Please design the front length of a sliding quill, which carries a drilling spindle. Take the front face of the front bearing pair as zero, rearward positive.

- Front bearings: 52 mm outside, 0 to 40 mm. They take 7 kN rearward.
- Rear bearing: 42 × 12 mm, at 173 to 185 mm. It must float as the spindle warms.
- Spindle and all bearings go in together from the front.
- Nose cap: M54 × 1.5. Its thread lies 6 to 14.6 mm ahead of zero and its rim starts at 17.6 mm. It must clamp the bearings, not you.
- Tail tube: M50 × 1.5 at 250 to 266 mm, then a 51.98 mm pilot up to its shoulder at 276 mm.
- Barrel bore: 60.000 to 60.008 mm, greased; play 0.01 to 0.03 mm.

Two-shift work, coolant at the nose, 300 a year. Our lathes take 300 mm.

Loading from the front sets the order of the bores. The rear bearing passes through a 43 mm bore into its 42 mm seat. The front pair stops on the step from 52 to 43 mm, where 7 kN gives about 10 MPa.

The rear seat is 20 mm long for a 12 mm bearing, which leaves 4 mm of float each way. At the nose the tube ends 0.6 mm short of the cap's rim, so the cap presses only on the bearings. At the rear a 52 mm pilot centres the tail and the thread only pulls it home.

The piece is 293 mm long, turned from C45 tube. The outside is induction hardened and ground to 59.97 mm; 0.01 mm of hard chrome a side makes 59.99 mm. Hardening starts behind the nose thread, where the wall is down to 2.8 mm.

CAD program (CadQuery, mm):

```python
"""Quill. z runs rearward from the tube's front end, so the brief's zero lies at z = 17.

The _X stations count from a zero on the machine, where the front bearing pair starts at -21.
"""

import cadquery as cq

RELIEF = 3
LEAD_IN = 0.5
SPINDLE_BEARING = (25, 52, 15)  # 7205: bore, outside, width
TAIL_BEARING = (20, 42, 12)  # 6004
PAIR_X, SPACER_L = -21, 10  # front bearings
PAIR_END_X = PAIR_X + 2 * SPINDLE_BEARING[2] + SPACER_L
TAIL_BEARING_X = 152
CAP_THREAD = 54
QUILL_X, QUILL_END_X, QUILL_D = -38, 255, 60
QUILL_PLAY = 0.03
SLIDING_D = QUILL_D - QUILL_PLAY
QUILL_L = QUILL_END_X - QUILL_X
QUILL_BORE, QUILL_REAR_BORE, FLOAT = 43, 44, 4
TAIL_THREAD, TAIL_THREAD_L, TAIL_PILOT_D, TAIL_PILOT_L = 50, 22, 52, 8


def stepped(*steps, start=0):
    """A round shape about z; each step is (diameter, z where it ends)."""
    points, z = [(0, start)], start
    for d, end in steps:
        points += [(d / 2, z), (d / 2, end)]
        z = end
    return cq.Workplane("XZ").polyline(points + [(0, z)]).close().revolve(360, (0, 0, 0), (0, 1, 0))


def rims(part, *circles):
    """The round edges with these (diameter, z)."""
    return part.edges("%CIRCLE").filter(
        lambda e: any(abs(2 * e.radius() - d) < 1e-3 and abs(e.Center().z - z) < 1e-3 for d, z in circles)
    )


length, outside = QUILL_L, SLIDING_D
pair, tail, pilot = PAIR_X - QUILL_X, TAIL_BEARING_X - QUILL_X, length - TAIL_PILOT_L
thread = pilot - TAIL_THREAD_L
bore = stepped(
    (CAP_THREAD, pair - 1 - RELIEF),
    (CAP_THREAD + 0.4, pair - 1),
    (SPINDLE_BEARING[1], PAIR_END_X - QUILL_X),
    (QUILL_BORE, tail - FLOAT),
    (TAIL_BEARING[1], tail + TAIL_BEARING[2] + FLOAT),
    (QUILL_REAR_BORE, thread),
    (TAIL_THREAD + 0.4, thread + RELIEF),
    (TAIL_THREAD, pilot),
    (TAIL_PILOT_D, length),
)
quill = cq.Workplane("XY").circle(outside / 2).extrude(length).cut(bore)
quill = rims(
    quill, (outside, 0), (outside, length), (TAIL_PILOT_D, length), (SPINDLE_BEARING[1], pair - 1)
).chamfer(LEAD_IN)

result = quill
```
